This post carries an air nipper on a robot's tool frame. A setter slides and turns it in a clamp, and a knuckle swivels on its upper end. Datum: the point where the swivel axis crosses the post's axis.

- The clamp has a 20 mm bore, 18 mm high. At the highest setting its top lies 119 mm below the datum, and the post must still fill it.
- The swivel axis is horizontal. A friction washer, 23.5 mm across and 1.5 mm thick, bears on a flat face 10 mm from the post's axis.
- Two 3 mm spring pins, 20 mm long and 13 mm apart on a horizontal line, stand 1.3 mm out of that face to key the washer.
- The knuckle is centred by its 9 mm counterbore, 3.3 mm deep.
- An M6 screw on the swivel axis pulls 5 kN; its tip ends 11.9 mm inside the flat face.
- Bending at the clamp: 3.9 N·m.
- Low mass matters. 1,200 a year.

The bending is small, so mass and fit decide. I turn the post from 6061-T6 bar, mill the head on the bar's end and anodise it. The shank is 19.94 mm, to slide in the 20 mm clamp, and ends 140 mm below the swivel axis, 3 mm past the clamp at the top setting.

A 12 mm bore, 90 mm deep from below, saves 27 g. The 4 mm wall left sees 3.9 N·m / 676 mm³ = 6 MPa.

The head is 20 mm thick with a round top of R12, which backs the whole washer. An 8.9 mm pilot stands out 4.5 mm: 1.5 mm passes the washer and 3 mm enters the knuckle, which stops it 0.3 mm short of the counterbore's floor. The screw's pull therefore goes through the washer. The M6 thread is blind, 19 mm deep from the pilot's end, and the screw uses 16 mm of it. The pin holes go right through the head.

The part in CadQuery (millimetres):

```python
"""Arm."""

import cadquery as cq

BREAK = 0.5  # lead-in of bores and spigots
CLAMP_PLAY = 0.06  # play of clamped shafts; anodising takes a third of it
M6 = 6
TAP_DRILL = {M6: 5}
ARM, ARM_LENGTH = 20, 140
ARM_HOLLOW, ARM_HOLLOW_DEPTH = 12, 90
HEAD_WIDTH, HEAD_RADIUS, HEAD_DROP = 20, 12, 12
SWIVEL_PILOT, SWIVEL_PILOT_LENGTH, SWIVEL_PILOT_PLAY = 9, 4.5, 0.1  # the swivel's journal, which carries washer and knuckle
SWIVEL_THREAD, SWIVEL_HOLE = 19, 21.5  # depths from the pilot's end
SPRING_PIN, SPRING_PIN_PITCH = 3, 13  # they key the friction washer
SEAM = 0.3

foot = cq.Workplane("XY", origin=(0, 0, -ARM_LENGTH))

arm = (
    cq.Workplane("YZ")
    .moveTo(-HEAD_RADIUS, -HEAD_DROP)
    .lineTo(HEAD_RADIUS, -HEAD_DROP)
    .lineTo(HEAD_RADIUS, 0)
    .threePointArc((0, HEAD_RADIUS), (-HEAD_RADIUS, 0))
    .close()
    .extrude(HEAD_WIDTH / 2, both=True)
    .union(foot.circle((ARM - CLAMP_PLAY) / 2).extrude(ARM_LENGTH - HEAD_DROP))
    .cut(foot.circle(ARM_HOLLOW / 2).extrude(ARM_HOLLOW_DEPTH))
    .faces("<Z").edges().chamfer(BREAK)
)
arm = (
    arm.faces("<X").workplane(origin=(0, 0, 0))
    .rarray(SPRING_PIN_PITCH, 1, 2, 1)
    .cskHole(SPRING_PIN, SPRING_PIN + 2 * SEAM, 90)
)
# Pilot for the knuckle, with the swivel screw's blind thread
arm = (
    arm.faces("<X").workplane(origin=(0, 0, 0))
    .circle((SWIVEL_PILOT - SWIVEL_PILOT_PLAY) / 2)
    .extrude(SWIVEL_PILOT_LENGTH)
    .faces("<X").edges().chamfer(SEAM)
    .faces("<X").workplane(origin=(0, 0, 0))
    .cboreHole(TAP_DRILL[M6], M6, SWIVEL_THREAD, SWIVEL_HOLE)
)

result = arm
```
